A talking quadcopter carries its loudspeaker in a tower between the rotors. This part is the tower's outer shell. Heights are from its foot, x forward, y left, in mm.

- The blades pass 25 from the axis.
- The driver faces up: 34 across, its rim from 35.4 to 37.4 high.
- A cup under the driver is cemented in. Its edge is 36.0 across at 29.9 high and 35.7 at 33.4, its top, with a notch 1.2 wide on the left.
- The foot stands on a flat cover, around a broken collar 39.2 across and 1.6 high. The collar has four gaps of 50°: front, rear, left and right. A piece 12° long stands in the middle of the right one.
- Half of each 4.2 lamp lies in the foot, front and rear.
- A microphone duct ends at the rear wall, at y −6.5, 20.5 high.
- Height limit: 54.
- A 30 N knock comes from behind, near the top.
- Volume: 20,000 a year.

The blades limit the width. A foot of 42 mm leaves about 4 mm to them, and the shell narrows to 37.8 mm at the shoulder, which also frees it from the mould. I use ABS because it bonds with solvent cement. The wall is 1.3 mm, and the top is 42 mm above the foot with a 0.5 mm crown.

Sound leaves through 30 radial slots of 4 × 1.5 mm. They open about 150 mm² at their narrowest, and the webs between them keep fingers off the cone. The mould's own blades form them.

Inside, six thin ribs centre the driver and press on its rim. Their lower ends stop the cup, so the squeeze on the driver's seal does not depend on the worker.

Two ribs on the left clock the parts: one enters the cup's notch, the other the collar's left gap. That gap is far wider than the rib, which only stops a shell put on back to front: it then lands on the short piece on the right. The lamps set the exact angle. A 1.2 mm hole meets the microphone duct and needs the only slide. Half-round cuts in the foot close over the lamps.

The model, in build123d:

```python
"""Speaker housing. Its foot is at z = 51: take 51 off a z here for the height above the foot."""

from functools import cache
from math import radians, tan
from build123d import *

WALL = 1.2
DRAFT = 1
RIB_DRAFT = 0.6
COVER_TOP = 51
LAMP_D, LAMP_FROM, LAMP_TIP = 4.2, 14.8, 23
TOWER_Z, TOWER_D, TOWER_T = COVER_TOP, 42, 1.3
SHOULDER_Z, SHOULDER_D = 90.2, 37.8
TOWER_TOP, TOWER_TOP_D, CROWN_D, CROWN_H = 93, 34, 21.4, 0.5
SLOTS, SLOT_R, SLOT_L, SLOT_W, SLOT_START = 30, 14.4, 4, 1.5, -3
ARROW_X, ARROW_R = 8.2, 1.7
DRIVER_D = 34
DRIVER_Z = 86.4
DRIVER_RIM = 2
CUP_TOP = 84.4
CUP_BORE = 29.2
TOWER_KEY_W, TOWER_KEY_H, CUP_KEY_Z = 1.1, 0.9, 80  # ribs that clock the cup in the housing, and the housing on the cover
MICROPHONE_AT = (-11, -6.5)
PORT_Z = 71.5
PORT_D = 1.2
BOTTOM = (Align.CENTER, Align.CENTER, Align.MIN)


def lean(height, draft=DRAFT):
    return abs(height) * tan(radians(draft))


def level(z):
    return Plane.XY.offset(z)


def forward(x, z):
    """A place on the centre plane whose z looks ahead."""
    return Plane((x, 0, z), (0, 1, 0), (1, 0, 0)).location


def rod(d, z0, z1, mode=Mode.ADD):
    with Locations((0, 0, z0)):
        Cylinder(d / 2, z1 - z0, align=BOTTOM, mode=mode)


def block(size, z0, z1, at=(0, 0), draft=RIB_DRAFT, corner=0, turn=0):
    """A drafted block, of that size at z0 and narrowing toward z1."""
    with BuildPart() as part:
        for z, less in ((z0, 0), (z1, lean(z1 - z0, draft))):
            with BuildSketch(level(z)):
                with Locations(at):
                    if corner:
                        RectangleRounded(size[0] - 2 * less, size[1] - 2 * less, corner - less, rotation=turn)
                    else:
                        Rectangle(size[0] - 2 * less, size[1] - 2 * less, rotation=turn)
        loft(ruled=True)
    return part.part


def outline(points, plane=Plane.XZ):
    with BuildSketch(plane) as sketch:
        with BuildLine():
            Polyline(*points, close=True)
        make_face()
    return sketch.sketch


def tower_bore(z):
    """The radius inside the speaker housing at that height."""
    return (TOWER_D + (SHOULDER_D - TOWER_D) * (z - TOWER_Z) / (SHOULDER_Z - TOWER_Z)) / 2 - TOWER_T


def lamp_bed():
    """The room of the front lampshade."""
    with BuildPart() as bed:
        with Locations(forward(0, COVER_TOP)):
            rod(LAMP_D + 0.15, LAMP_FROM - 0.2, LAMP_TIP)
    return bed.part


@cache
def tower_room():
    ceiling = TOWER_TOP - TOWER_T
    with BuildPart() as room:
        with BuildSketch(Plane.XZ):
            with BuildLine():
                Polyline((0, ceiling + CROWN_H), (0, TOWER_Z), (tower_bore(TOWER_Z), TOWER_Z), (tower_bore(SHOULDER_Z - 0.4), SHOULDER_Z - 0.4), (TOWER_TOP_D / 2 - 0.5, ceiling), (CROWN_D / 2, ceiling))
                TangentArc((0, ceiling + CROWN_H), (CROWN_D / 2, ceiling), tangent=(1, 0))
            make_face()
        revolve(axis=Axis.Z)
    return room.part


def microphone_port():
    with BuildPart() as port:
        with Locations(Plane((-CUP_BORE / 2, MICROPHONE_AT[1], PORT_Z), z_dir=(-1, 0, 0))):
            rod(PORT_D, 0, TOWER_D)
    return port.part


@cache
def make_speaker_housing():
    rim, seat = DRIVER_D / 2, DRIVER_Z + DRIVER_RIM
    with BuildPart() as housing:
        with BuildSketch(Plane.XZ) as side:
            with BuildLine():
                Polyline((0, TOWER_TOP + CROWN_H), (0, TOWER_Z), (TOWER_D / 2, TOWER_Z), (SHOULDER_D / 2, SHOULDER_Z), (TOWER_TOP_D / 2, TOWER_TOP), (CROWN_D / 2, TOWER_TOP))
                TangentArc((0, TOWER_TOP + CROWN_H), (CROWN_D / 2, TOWER_TOP), tangent=(1, 0))
            make_face()
            fillet([v for v in side.vertices() if v.X > CROWN_D / 2 + 1 and v.Y > TOWER_Z + 1], 1.2)
        revolve(axis=Axis.Z)
        add(tower_room(), mode=Mode.SUBTRACT)
        # ribs that centre and press the driver and stop the cup
        rib = outline([(rim + 0.2, CUP_TOP), (rim + 1.4, CUP_TOP), (rim + 1.1, SHOULDER_Z - 0.2), (rim - 0.3, TOWER_TOP - 1), (rim - 1.5, TOWER_TOP - 1), (rim - 1.4, seat), (rim + 0.1, seat)])
        with PolarLocations(0, 6, SLOT_START + 180 / SLOTS):
            add(extrude(rib, 0.45, both=True, mode=Mode.PRIVATE) & block((TOWER_D, 0.9), TOWER_TOP, CUP_TOP))
        # on the left, a key for the cup and one for the gap in the cover's collar
        foot, fade = tower_bore(TOWER_Z) - TOWER_KEY_H, TOWER_Z + 22
        for key in ([(rim + 0.25, CUP_KEY_Z + 0.6), (tower_bore(CUP_KEY_Z) + 0.3, CUP_KEY_Z - 0.6), (rim + 1.1, SHOULDER_Z - 0.2), (rim + 0.14, SHOULDER_Z + 0.8)],
                    [(foot, TOWER_Z), (foot + 1.5, TOWER_Z), (tower_bore(fade) + 0.6, fade), (foot - lean(fade - TOWER_Z, RIB_DRAFT), fade)]):
            add(extrude(outline(key, Plane.YZ), WALL, both=True, mode=Mode.PRIVATE) & block((TOWER_KEY_W, 2 * TOWER_D), key[-1][1], key[1][1], draft=0.5))
        add(microphone_port(), mode=Mode.SUBTRACT)
        with PolarLocations(SLOT_R, SLOTS, SLOT_START):
            add(block((SLOT_L, SLOT_W), TOWER_TOP + 0.1, TOWER_TOP - TOWER_T - 0.1, draft=3, corner=0.55), mode=Mode.SUBTRACT)
        with BuildSketch(level(TOWER_TOP - 0.1)):
            with Locations((ARROW_X, 0)):
                RegularPolygon(ARROW_R, 3)
        extrude(amount=1, mode=Mode.SUBTRACT)
        with PolarLocations(0, 2):
            add(lamp_bed(), mode=Mode.SUBTRACT)
    return housing.part


result = make_speaker_housing()
```
